Users lift and push a loaded barrow by these, one on each handle, so 200,000 are made a year. The handle is a powder-coated 30 mm steel tube with an open, square-cut end and 124 mm of straight behind it. Each hand lifts with about 230 N and also pushes forward, often in wet gloves. The part must stay on without glue or screws, cover the tube's edge, and survive frost, sun and cement.

To hold by itself, the part has to be elastic and smaller than the tube. It is moulded in TPE with a 28.5 mm bore, stretched by about 5% when it is pushed on warm. A 1.5 mm lead-in starts it on the tube's edge.

It is 116 mm long, which covers 113 mm of tube and gives a whole hand its room within the straight. The outside is 35 mm across at the collar and tapers to 33 mm. The collar, 44 mm across, sits at the forward end and stops the hand from sliding when it pushes.

A closed end, 3 mm thick, covers the cut tube. Its 3 mm vent lets air past when the grip comes off its mould core and when it goes onto the tube.

The model, in OpenSCAD:

```openscad
// Grip.

$fn = 96;

GRIP_L = 116;
GRIP_D = 35;
GRIP_END = 3;
COLLAR_D = 44;
COLLAR_T = 6;
GRIP_BORE = 28.5;  // as moulded, with a lead-in; it is stretched over the tube
GRIP_LEAD = 1.5;
GRIP_VENT = 3;     // lets the air by as the grip leaves its core and goes onto the tube

END_FILLET = 5;
COLLAR_FILLET = 2;
eps = 0.01;

r = GRIP_D / 2;
collar = COLLAR_D / 2;
bore = GRIP_BORE / 2;

// rounds the outer corners of a 2D shape
module rounded(radius) {
    offset(r = radius) offset(delta = -radius) children();
}

// fills the inner corners of a 2D shape
module filleted(radius) {
    offset(r = -radius) offset(delta = radius) children();
}

// full silhouette, both sides of the axis
module silhouette() {
    foot = r + COLLAR_T / (GRIP_L - COLLAR_T);  // the taper carried down through the collar

    filleted(COLLAR_FILLET) {
        rounded(COLLAR_FILLET)
            translate([-collar, 0]) square([COLLAR_D, COLLAR_T]);
        rounded(END_FILLET)
            polygon([[-foot, 0], [foot, 0], [r - 1, GRIP_L], [1 - r, GRIP_L]]);
    }
}

module grip() {
    difference() {
        rotate_extrude()
            intersection() {
                silhouette();
                translate([0, -1]) square([collar + 1, GRIP_L + 2]);
            }

        // bore with its lead-in
        rotate_extrude()
            polygon([[0, -eps], [bore + GRIP_LEAD + eps, -eps], [bore, GRIP_LEAD],
                     [bore, GRIP_L - GRIP_END], [0, GRIP_L - GRIP_END]]);

        // vent
        translate([0, 0, GRIP_L - GRIP_END - 1])
            cylinder(d = GRIP_VENT, h = GRIP_END + 2);
    }
}

grip();
```
